Drives a gripper's rod both ways in a 96 mm bore at up to 8 bar. The datum is the underside of its rim, jaws closed.

- Below: stop ring Ø76 to Ø86 at 0; inside it a well Ø59 with its floor at −7, flaring at 45° above
- Rod: foot Ø27.9 with a seat Ø16, 4 deep, and an M8 thread beyond; round the seat's mouth a recess Ø21.4, 1.6 deep, whose 16 × 2 O-ring seals against the piston and which clears a fillet at the pilot's root; the rod does the guiding
- Above: a fixed hub, Ø50 at height 15, widening upward at 45°, which must stop the piston after 14.5 mm; the wall round it is at 22
- Carries an 88 × 3 O-ring and a ring magnet, 88 × 80 × 3, for switches outside the bore
- Load: 5.8 kN up, 5.3 kN down, 3 million cycles a year
- 400 a year

The rim is 95.7 mm across, 0.15 mm clear on each side, so only the O-ring touches the bore. It is 7 mm high and ends 0.5 mm short of the wall above at full stroke.

A dish of 59 mm lets the fixed hub sink in. Its floor, at 0.5 mm, carries the rod's foot and meets the hub after exactly 14.5 mm. A boss below, Ø58 and 6.5 mm deep, gives back the thickness that the dish takes and holds the countersunk screw head.

A 15.93 mm pilot centres the rod. It is 3.5 mm high in a 4 mm seat, so the foot seats on the floor and not on the pilot.

The magnet sits at the rim's top, close to the bore, in a seat with 0.1 mm of room for adhesive.

7075-T6 is chosen for the load that alternates at the pilot's root. The piece stays unanodised, because a hard layer would start cracks there.

CAD program (FreeCAD, mm):

```python
"""Piston. The underside of the rim is z = 0."""

import FreeCAD as App
import Part
from FreeCAD import Vector

PISTON_STROKE = 14.5
EDGE = 0.3  # broken edges
LEAD = 0.5  # lead-in chamfers
SLIP = 0.07
BORE = 96
HUB_Z = 27.5
PISTON_D = BORE - 0.3  # the rod guides it, so only its seal touches the bore
PISTON_Z, PISTON_RIM_H = 12.5, 7
PISTON_SEAL_Z = 16.2
PISTON_GLAND_D = 90.8
PISTON_GLAND_W = 4
PISTON_BOSS_D, PISTON_BOSS_H = 58, 6.5
DISH_D, DISH_Z, DISH_FILLET = 59, HUB_Z - PISTON_STROKE, 1  # its floor carries the rod and is the stop on opening
MAGNET_OD = 88
MAGNET_H = 3
MAGNET_SEAT_D = MAGNET_OD + 0.1  # with room for the adhesive
SHELF_Z = PISTON_Z + PISTON_RIM_H - MAGNET_H
PILOT_SEAT_D = 16  # in the rod's foot; the piston's pilot stands in it, and gives the screw 6 mm of free shank
PILOT_D = PILOT_SEAT_D - SLIP
PISTON_SCREW_HEAD = 17.9
PISTON_SCREW_SINK = 0.2
SCREW_HOLE = 8.5


def revolved(points, rounded=(), radius=0, datum=0):
    """A solid of revolution about Z from its half section, as (radius, height) points; some corners are rounded, and the height datum becomes z = 0."""
    section = [Vector(x, 0, z - datum) for x, z in points]
    face = Part.Face(Part.makePolygon(section + section[:1]))
    solid = face.revolve(Vector(0, 0, 0), Vector(0, 0, 1), 360)
    if rounded:
        corners = [Vector(x, 0, z - datum) for x, z in rounded]
        # each corner of the section sweeps a full circle, with its one vertex at the corner
        edges = [e for e in solid.Edges if len(e.Vertexes) == 1
                 and any(e.Vertexes[0].Point.distanceToPoint(corner) < 1e-4 for corner in corners)]
        solid = solid.makeFillet(radius, edges)
    return solid


def gland(mouth, floor, middle, width):
    """The four corners of a groove in a half section, upward."""
    return [(mouth, middle - width / 2), (floor, middle - width / 2), (floor, middle + width / 2), (mouth, middle + width / 2)]


r, boss, seat, dish, pilot, hole = (d / 2 for d in (PISTON_D, PISTON_BOSS_D, MAGNET_SEAT_D, DISH_D, PILOT_D, SCREW_HOLE))
under, top = PISTON_Z - PISTON_BOSS_H, PISTON_Z + PISTON_RIM_H
sink = PISTON_SCREW_HEAD / 2 - hole + PISTON_SCREW_SINK

result = revolved([
    (hole, under + sink), (hole + sink, under), (boss, under), (boss + PISTON_BOSS_H, PISTON_Z), (r - LEAD, PISTON_Z), (r, PISTON_Z + LEAD),
    *gland(r, PISTON_GLAND_D / 2, PISTON_SEAL_Z, PISTON_GLAND_W), (r, top - LEAD), (r - LEAD, top),
    (seat + EDGE, top), (seat, top - EDGE), (seat, SHELF_Z), (dish, SHELF_Z), (dish, DISH_Z),
    (pilot, DISH_Z), (pilot, SHELF_Z - EDGE), (pilot - EDGE, SHELF_Z), (hole, SHELF_Z)], [(dish, DISH_Z), (pilot, DISH_Z)], DISH_FILLET, PISTON_Z)
Part.show(result)
```
